A bought line sensor has only a plain slot, and we must be able to set its height. This block joins it to a fixed tab on the robot's nose. Datum: the clamping screw's axis on the tab's front face, at the normal setting; sizes in mm.

- Tab: 10 wide and 5 thick, from 6 below to 8.5 above the datum. Above it is a notch 10.5 wide, open at 15. An M2 screw comes from behind through a vertical slot and travels 2 up and 3 down with the block.
- Sensor: 18 wide, 4.3 thick, tip 16 below the datum. Its slot is 2.4 wide, from 8.5 below to 5.5 above. It is glued on in our shop.
- The closest neighbouring sensors are 18.6 apart.

A knock pushes the sensor back with 20 N, 14 below the datum. Indoors; 800 pieces a year.

The block has to slide without turning, and put the sensor in the same place each time. Keys and a lip this small suit sintered PA12, which needs no supports or mould.

The body is 10 x 21 mm and 2.4 mm thick. Its lip reaches 5 mm back into the tab's notch with 0.25 mm of play on each side, and is 3.5 mm high, so it can still drop 3 mm. Two keys, 2 mm wide, stand in the sensor's slot above and below the screw and keep it straight while the glue sets. The slot is 3.4 mm longer than the keys' span, so they don't fix the height by themselves: the sensor must be pushed down until the slot's upper end rests on the upper key. Its tip is then 0.2 mm low, which the height setting takes up.

Between the keys is a pocket for an M2 square nut, which the sensor shuts in. The knock is worst at the lowest setting: the block pries on the tab's lower edge, and the screw pulls with 20 x 11 / 3 = 73 N. The 1.1 mm of nylon behind the nut then shears at 73 / (4 x 4 x 1.1) = 4 MPa. Bending is harder on the block: over the tab's edge the body carries 20 x 11 = 220 N mm, which makes 220 / (10 x 2.4² / 6) = 23 MPa without the sensor's help. That is about half of what sintered PA12 bears.

CAD program (build123d, mm):

```python
"""Sensor block. Its lip runs in the notch above the tab, and its keys stand in the sensor's slot.

The origin is on the screw, at the tab's front face. SILL, PAD_BOTTOM and SENSOR_SCREW_Z are heights above the floor.
"""

from build123d import *

SILL = 37
PAD_T = 5
PAD_W = 10
PAD_BOTTOM = 16
BLOCK_T = 2.4
BLOCK_LIP = 3.5
KEYS, KEY_L, KEY_W, KEY_H = (-4, 4), 2.6, 2, 1.5  # stand in the sensor's slot, below and above the screw
SENSOR_SCREW_Z = 22
M2_CLEAR = 2.4
NUT_POCKET = (4.3, 1.3)

top, bottom = SILL - SENSOR_SCREW_Z, PAD_BOTTOM - SENSOR_SCREW_Z
face = Plane.XZ.offset(BLOCK_T)
with BuildPart() as block:
    with BuildSketch(Plane.YZ):
        Polygon((0, bottom), (0, top - BLOCK_LIP), (PAD_T, top - BLOCK_LIP), (PAD_T, top), (-BLOCK_T, top), (-BLOCK_T, bottom), align=None)
    extrude(amount=PAD_W / 2, both=True)
    chamfer(block.edges().filter_by(Axis.X).group_by(Axis.Z)[-1] + block.edges().filter_by(Axis.Z).group_by(Axis.Y)[-1], 0.3)
    with BuildSketch(face), Locations(*[(0, z) for z in KEYS]):
        SlotOverall(KEY_L, KEY_W, rotation=90)
    extrude(amount=KEY_H)
    chamfer(block.edges().group_by(Axis.Y)[0], 0.3)
    with BuildSketch(face):
        Rectangle(NUT_POCKET[0], NUT_POCKET[0])
    extrude(amount=-NUT_POCKET[1], mode=Mode.SUBTRACT)
    Cylinder(M2_CLEAR / 2, 2 * BLOCK_T, rotation=(90, 0, 0), mode=Mode.SUBTRACT)

result = block.part
```
